- Mounts a 100 W servo motor in the side of a robot's forearm and lets its belt be tensioned. Datum: the motor's axis; the belt runs forward.
- Motor: lies inside, 40 mm square; pilot 30 mm across and 2.5 high; four tapped M4 holes on a 46 mm circle, at 45°.
- Forearm: a flat milled face with a window 64 mm high. M4 threads lie 18 mm ahead and behind, 40 mm above and below.
- A cover over it leaves 106 mm of height.
- The pulley runs directly outside, with its hub, 20 mm across, toward the plate. Its rim, 41 mm across, begins 8 mm out from the plate.
- Travel: 6 mm forward to slip the belt on, 2 mm back to tension it.
- Peak motor torque 0.54 N m, a belt pull of about 28 N.
- Closed, dry room.
- Two per robot: 600 a year.

With 28 N of belt pull, a flat plate is enough, and the slots are the point of it. I laser cut it from 3 mm S235 and zinc plate it, with no machining after.

Three millimetres is the useful thickness: the motor's 2.5 mm pilot stays below the surface, so the pulley can run close to the plate. The pilot's hole is 30.3 mm. Exact centring doesn't matter, since the belt sets the distance.

Two M4 screws on opposite corners hold the motor. Their heads are 4 mm high and reach 1 mm under the pulley's rim, which clears them by 4 mm.

The plate is 60 x 92 mm, so it bridges the 64 mm window and lands on the face above and below. Its four slots are 4.5 mm wide and 8 mm long between centres. They are shifted 2 mm backward, which gives 6 mm of travel toward the wrist and 2 mm away. Their screws are outside the belt's path and can be tightened with the belt on.

The model, in build123d:

```python
"""Wrist motor plate."""

import math
from typing import NamedTuple
from build123d import *

CLEARANCE = {3: 3.4, 4: 4.5, 5: 5.5, 6: 6.6, 8: 9, 10: 11, 12: 13.5, 16: 18}
CAP_HEAD = {3: (5.5, 2.5), 4: (7, 3), 5: (8.5, 4), 6: (10, 5), 8: (13, 6), 10: (16, 8), 12: (18, 10), 16: (24, 14)}  # ISO 4762: across, key


def polar(r, angle, centre=(0, 0)):
    return (centre[0] + r * math.cos(math.radians(angle)), centre[1] + r * math.sin(math.radians(angle)))


def ring(pcd, count, first=0, centre=(0, 0)):
    return [polar(pcd / 2, first + 360 * k / count, centre) for k in range(count)]


def corners(du, dv, centre=(0, 0)):
    return [(centre[0] + a * du / 2, centre[1] + b * dv / 2) for a, b in ((1, 1), (-1, 1), (-1, -1), (1, -1))]


def radial(r, angle, z):
    """A place on a cylinder about z, with its own z pointing outward."""
    return Rot(0, 0, angle) * Pos(r, 0, z) * Rot(0, 90, 0)


class Plug(NamedTuple):
    """An angled plug. z = 0 is its socket's face, and its lead leaves toward +y. No two kinds mate."""

    name: str
    across: float
    high: float  # of the lead
    reach: float
    rise: float  # of the socket
    size: float  # a round plug's thread, or the width of a flat one's tongue
    depth: float
    grams: float
    flat: bool = False

    @property
    def screws(self):
        """A flat plug's two captive M2 screws."""
        return [Pos(side * (self.across / 2 - 2), 0) for side in (1, -1)]


SMALL_PLUG = Plug("low-profile servo power plug IP67 with two captive screws, 4 x 15 A 250 V and 2 brake contacts", 20, 7, 20, 1.5, 11, 4, 12, True)
SMALL_ENCODER_PLUG = Plug("low-profile servo encoder plug IP67 with two captive screws, 7 contacts, screened", 16, 6, 18, 1.5, 7, 3, 8, True)
SMALL_PLUGS = (SMALL_PLUG, SMALL_ENCODER_PLUG)


class Motor(NamedTuple):
    """z = 0 is the flange's face; the shaft points to +z, the sockets to +x, or to the corner beside it."""

    name: str
    frame: float
    corner: float
    flange: float
    pilot: tuple  # d, height
    pcd: float
    m: int
    body: float
    lengths: tuple  # to the end of the stator, the brake, the encoder
    cap: float
    shaft: tuple  # d, shoulder, length
    key: float  # its length; 0: a flat
    plugs: tuple  # power, encoder
    grams: tuple  # stator, rotor, brake, encoder
    turns: tuple = (180, 180)  # of its plugs
    on_corner: bool = False

    def screws(self, count=4):
        return ring(self.pcd, count, 45)

    @property
    def relief(self):
        """Across the body's corners, which are cut back to pass the screws."""
        return self.pcd - CAP_HEAD[self.m][0] - 3

    def sockets(self):
        (power, encoder), (across, angle) = self.plugs, (self.relief, 45) if self.on_corner else (self.body, 0)
        seats = radial(across / 2 + power.rise, angle, power.across / 2 + 2.5 - self.lengths[0]), radial(self.cap / 2 + encoder.rise, angle, -sum(self.lengths[1:]) / 2)
        return [seat * Rot(0, 0, turn) for seat, turn in zip(seats, self.turns)]


SERVO = "AC servo motor 200 V {} with shaft seal, 24 V brake and 17-bit absolute encoder that reads its thermal protector"
MOTOR5 = Motor(SERVO.format("100 W 0.32 N m, 6000 rpm at most, 40 frame with tapped flange,"), 40, 54, 6, (30, 2.5), 46, 4, 40, (56, 82, 102), 38, (8, 3, 25), 0, SMALL_PLUGS, (360, 90, 190, 60))
BELT_TAKE_UP = 2  # a motor slides out so far to tension its belt


def slide(slack):
    """Length and middle of the slots in which a motor slides: in by slack to take its belt, and out to tension it."""
    return slack + BELT_TAKE_UP, (BELT_TAKE_UP - slack) / 2


WRIST_SLIDE = slide(6)
MOTOR_PLATE, MOTOR_PLATE_SLOTS = (60, 92, 3), corners(36, 80)

with BuildPart() as plate:
    with BuildSketch():
        RectangleRounded(*MOTOR_PLATE[:2], 4)
        Circle(MOTOR5.pilot[0] / 2 + 0.15, mode=Mode.SUBTRACT)
        with Locations(*MOTOR5.screws(2)):
            Circle(CLEARANCE[4] / 2, mode=Mode.SUBTRACT)
        with Locations(*MOTOR_PLATE_SLOTS), Locations((WRIST_SLIDE[1], 0)):
            SlotCenterToCenter(WRIST_SLIDE[0], CLEARANCE[4], mode=Mode.SUBTRACT)
    extrude(amount=MOTOR_PLATE[2])

result = plate.part
```
